- Spacer post between the rear deck and the roof of a small quadcopter; 8,000 a year.
- Datum: the deck's top face, with z up the post's axis. The roof's underside is at z 23.
- An M3 x 6 screw enters from each end, through 1.5 mm of deck below and 2 mm of roof above.
- Two of the four posts also pass through a printed antenna mount with 5.3 mm bores.
- The roof carries 0.3 kg, which presses with up to 19 N under thrust and is shared by eight posts. Crashes push it sideways.
- Used outdoors, on damp grass. Weight counts.

The mount's 5.3 mm bore caps the diameter, so I take 5 mm, which leaves a 1 mm wall round the M3 thread. Flight loads are trivial: 19 N over eight posts is under 3 N each. A sideways crash is what strips threads, and for that 6061-T6 holds better than nylon at little weight.

It is turned from bar and cut to 23 mm. A 2.5 mm drill goes right through, which lightens the post and serves as the tapping hole for both ends. Each end is tapped 6 mm deep. The screws reach in 4.5 mm below and 4 mm above, so neither runs out of thread before its head clamps. The outer edges have 0.3 mm bevels, which help the mount slide on. Both ends are alike, so the post can't be fitted upside down.

The model, in CadQuery:

```python
"""Short standoff."""

import cadquery as cq

SHORT_POST = 23
POST_D = 5
POST_TAPPED, M3_DRILL, EDGE = 6, 2.5, 0.3  # drilled right through

result = (
    cq.Workplane("XY")
    .circle(POST_D / 2)
    .extrude(SHORT_POST)
    .faces("<Z or >Z")
    .edges()
    .chamfer(EDGE)
    .faces(">Z")
    .workplane()
    .hole(M3_DRILL)
    .faces(">Z")
    .workplane()
    .hole(3, POST_TAPPED)
    .faces("<Z")
    .workplane()
    .hole(3, POST_TAPPED)
)
```
